- Stands between a wire drive that is live with welding voltage and the steel floor of its feeder, which is itself insulated from the earthed cabinet.
- The drive's underside must lie 22 mm above the floor.
- Datum: the drive screw nearer the torch; lengths along the wire run from it toward the spool. The drive takes two M6 screws from below, at 0 and 50 mm along the wire.
- The floor is 3 mm thick and has two holes for M6 x 16 bolts from underneath, at 0 and 60 mm along the wire and 23 mm toward the operator. The floor is solid beneath the drive screws.
- No live metal closer than 4 mm to the floor or its bolts.
- Load: the drive's weight and up to 150 N along the wire, 80 mm above the floor.
- Metal dust, warmth from the motor. 300 a year.

Insulation and strength are both needed, and the threads must hold in the insulator itself. Phenolic laminate offers all three and mills cleanly, so the foot is a plain block, 90 x 46 x 22 mm.

The two sets of screws never meet. The drive's screws go up through 13 mm counterbores, 12 mm deep. Head and washer take 7.6 mm of that, which leaves 4.4 mm of air to the floor. The washers spread the load, since laminate crushes under a bare head.

The floor's bolts thread into the block 23 mm away. The wire's pull tips the drive with 150 × 0.08 = 12 N m. Over the 60 mm between these bolts that is 200 N each, about 1 MPa of shear in 13 mm of laminate thread.

The part in CadQuery (millimetres):

```python
"""Block foot. The datum screw stands at x 55, y 65; x runs toward the spool, y away from the operator, and z up from the floor."""

import cadquery as cq

CLEAR = {2.5: 2.9, 3: 3.4, 4: 4.5, 5: 5.5, 6: 6.6, 8: 9}
WASHER_SINK = 13
FEEDER_FLOOR = 38
BLOCK_LOW = 60
BLOCK_SCREWS = [(x, 65) for x in (55, 105)]
FOOT_BOLTS = [(x, 42) for x in (55, 115)]

height = BLOCK_LOW - FEEDER_FLOOR

foot = (
    cq.Workplane("XY")
    .moveTo(85, 54)
    .rect(90, 46)
    .extrude(height)
    .edges("|Z")
    .fillet(3)
)

# Block screws, with their washers sunk into the underside
foot = foot.cut(
    cq.Workplane("XY").pushPoints(BLOCK_SCREWS).circle(WASHER_SINK / 2).extrude(12)
).cut(
    cq.Workplane("XY").pushPoints(BLOCK_SCREWS).circle(CLEAR[6] / 2).extrude(height)
)

# Foot bolts
foot = foot.cut(
    cq.Workplane("XY").pushPoints(FOOT_BOLTS).circle(6 / 2).extrude(height)
)

result = foot
```
